Five insulated leads, each 1.7 mm across, run from a fan motor's winding to its electronics, and damp air and condensate must not follow them; the fan is rated IP55 for -25 to +40 °C, and the winding may reach 150 °C. They cross a 4.5 mm aluminium wall through a round opening that narrows evenly from 14.8 mm on the motor side to 14.0 mm. On the motor side two curved jaws, 12.8 mm across inside, hold the part, push it home and stop 2 mm short of the wall, where 18 mm of width is free; behind the wall a circuit board starts 10 mm away, the plugs are fitted after threading, and 20,000 are needed a year.

One plug has to seal five leads and the opening at once, in frost and beside a hot winding. Silicone stays soft over that range, and it is moulded to shape.

The cone measures 15.6 mm falling to 14.8 mm, which is 0.8 mm more than the opening all the way through, so the full thickness of the wall seals. Each lead has its own 1.4 mm bore, stretched by 0.3 mm to grip it. The bores lie on a 7.6 mm circle with 3.1 mm of rubber between neighbours, so no two leads share a leak path.

A 17 mm rim, 2 mm thick, fills the space between wall and jaws. It stops the plug from being pulled through, and the jaws stop it from backing out. A 13.2 mm spigot is 0.4 mm larger than the jaws and keeps the plug in place between them, but not against the pull of the leads: it grips over about 0.6 mm of height, while each lead rubs along 8.5 mm of a far tighter bore. The plug must be held down in the jaws while the leads are drawn through.

The mould parts at the rim, so there is no flash on the sealing cone.

The part in build123d (millimetres):

```python
"""Grommet. Drawn free: the wall's opening and the five leads squeeze it. z = 0 lies on the wall's motor side, +z points to the electronics."""

import math
from build123d import *

flange_thick = 4.5
lead_d = 14.8
lead_draft = 5
grommet_bore, grommet_circle, grommet_rim, grommet_squeeze = 1.4, 3.8, (17, 2), 0.4
cradle_d = 12.8


def polar(r, angle):
    return r * math.cos(math.radians(angle)), r * math.sin(math.radians(angle))


lead_bores = [polar(grommet_circle, 18 + 72 * k) for k in range(5)]  # U, V, W and the thermal switch's two


def outline(*corners):
    """A closed outline; a third number rounds that corner."""
    area = sum(a[0] * b[1] - a[1] * b[0] for a, b in zip(corners, corners[1:] + corners[:1]))
    with BuildSketch() as plan:
        Polygon(*[c[:2] for c in corners[::1 if area > 0 else -1]], align=None)
        for x, y, radius in (c for c in corners if len(c) == 3):
            fillet(plan.vertices().sort_by_distance((x, y, 0))[0], radius)
    return plan.sketch


def turned(*corners):
    """An outline of (r, z), revolved about z."""
    with BuildPart() as body:
        with BuildSketch(Plane.XZ):
            add(outline(*corners))
        revolve(axis=Axis.Z)
    return body.part


root, (rim_d, rim_thick) = lead_d / 2 + grommet_squeeze, grommet_rim
tip = root - flange_thick * math.tan(math.radians(lead_draft))
with BuildPart() as part:
    add(turned((0, -rim_thick - 1), (cradle_d / 2 - 0.3, -rim_thick - 1), (cradle_d / 2 + 0.2, -rim_thick - 0.6), (cradle_d / 2 + 0.2, -rim_thick), (rim_d / 2, -rim_thick), (rim_d / 2, 0),
               (root, 0), (tip, flange_thick, 1), (tip - 0.8, flange_thick + 1), (0, flange_thick + 1)))
    with Locations(lead_bores):
        Hole(grommet_bore / 2)

result = part.part
```
